In a floor-standing tissue processor, two air filters are changed through a door. Behind it a wall must keep hands out of the electrics, 115 V mains among them. Datum: x from the cabinet's middle, z from the floor.

- Filters: bodies 239 x 45 mm, centred on x = 178, undersides at z = 950 and 1,003. Their front flanges, 4 mm wider at each side and 3.5 mm above and below, close the openings.
- Flanges behind the wall, with pilot holes for 4.2 mm screws: x = 2 at z = 800 and 1,050; x = 41 and 315 at z = 965 and 1,050.
- Cabinet flange in front, with clearance holes: x = 332 at z = 800 and 1,050.
- A service screw passes through at x = 6, z = 985.
- M12 vent button at x = 90 and M12 battery switch at x = 150, both at z = 880.
- Door magnet, M4, 35 N, at x = 50, z = 820.
- Room: x = -16 to 352, z = 745 to 1,090.
- Crossrail in front of the wall, closed up to z = 758. The head of one of its screws stands in the wall's plane at x = 336, up to z = 755.
- 400 a year.

Everything here lies against one of two parallel faces, so the part is a flat sheet without bends: 360 x 326 mm, laser cut from 1.5 mm DC01 steel and powder coated against rust. The flanges that it is screwed to stiffen it.

The two filter slots are 241 x 46.5 mm. That leaves a cartridge 1 mm at each side, 0.5 mm below and 1 mm above, while its flange still laps the sheet by 3 mm at the sides and by at least 2.5 mm at the top. With the filters 53 mm apart, a 6.5 mm strip remains between the slots for both flanges to close on.

Screws that go on into the flanges behind have 5 mm holes, as have the service and magnet screws. At x = 332 the screws come through the cabinet's flange and bite in this sheet, so those two holes are 3.3 mm. The vent button and the battery switch have 12.3 mm holes for their M12 threads.

The sheet has an earth connection of its own, since mains leads run behind it and it can be touched when the door is open. Its screws are no sure bond, as their heads sit on paint. A 4 mm hole at x = 250, z = 870 takes an M4 clinch stud, pressed in before coating and masked, whose thread stands out at the rear for a lead to the cabinet's earth bar. The 8 ways of that bar are all taken, so the designer of the cabinet's wiring is asked for one with 10.

The model, in OpenSCAD:

```openscad
// Inner panel. Behind the filter door.

$fn = 96;

TOP = 1090;
T = 1.5;
CLEAR = 5;                  // holes for 4.2 tapping screws
PILOT = 3.3;
FRONT = 23;
LINE = 336;                 // screw line in the flanges of the cabinet's sides
RAIL_HIGH = 758;
DUCT_X = 178;
FILTER = [239, 246, 45];
FILTER_LEVELS = [950, 1003];

// places in the panel, [x, z]
RELEASE = [90, 880];
ISOLATOR = [150, 880];
SERVICE_SCREW = [6, 985];
POST_SCREWS = [for (z = [800, 1050]) [LINE - 4, z]];
PANEL_SCREWS = [
    [2, 800], [2, 1050],
    for (x = [DUCT_X - 137, DUCT_X + 137], z = [965, 1050]) [x, z]
];
CATCH_SCREW = [50, 820];
EARTH_STUD = [250, 870];    // M4 clinch stud, its thread to the rear


module block(x0, x1, z0, z1) {
    translate([x0, z0]) square([x1 - x0, z1 - z0]);
}

module holes(places, d) {
    for (p = places) translate(p) circle(d = d);
}

module outline() {
    difference() {
        block(-14, 346, RAIL_HIGH + 2, TOP - 4);
        for (z = FILTER_LEVELS)
            block(DUCT_X - FILTER[0] / 2 - 1, DUCT_X + FILTER[0] / 2 + 1,
                  z - 0.5, z + FILTER[2] + 1);
        holes(concat(PANEL_SCREWS, [CATCH_SCREW, SERVICE_SCREW]), CLEAR);
        holes(POST_SCREWS, PILOT);
        holes([RELEASE, ISOLATOR], 12.3);
        holes([EARTH_STUD], 4);
    }
}

translate([0, FRONT + 2 * T, 0])
    rotate([90, 0, 0])
        linear_extrude(height = T)
            outline();
```
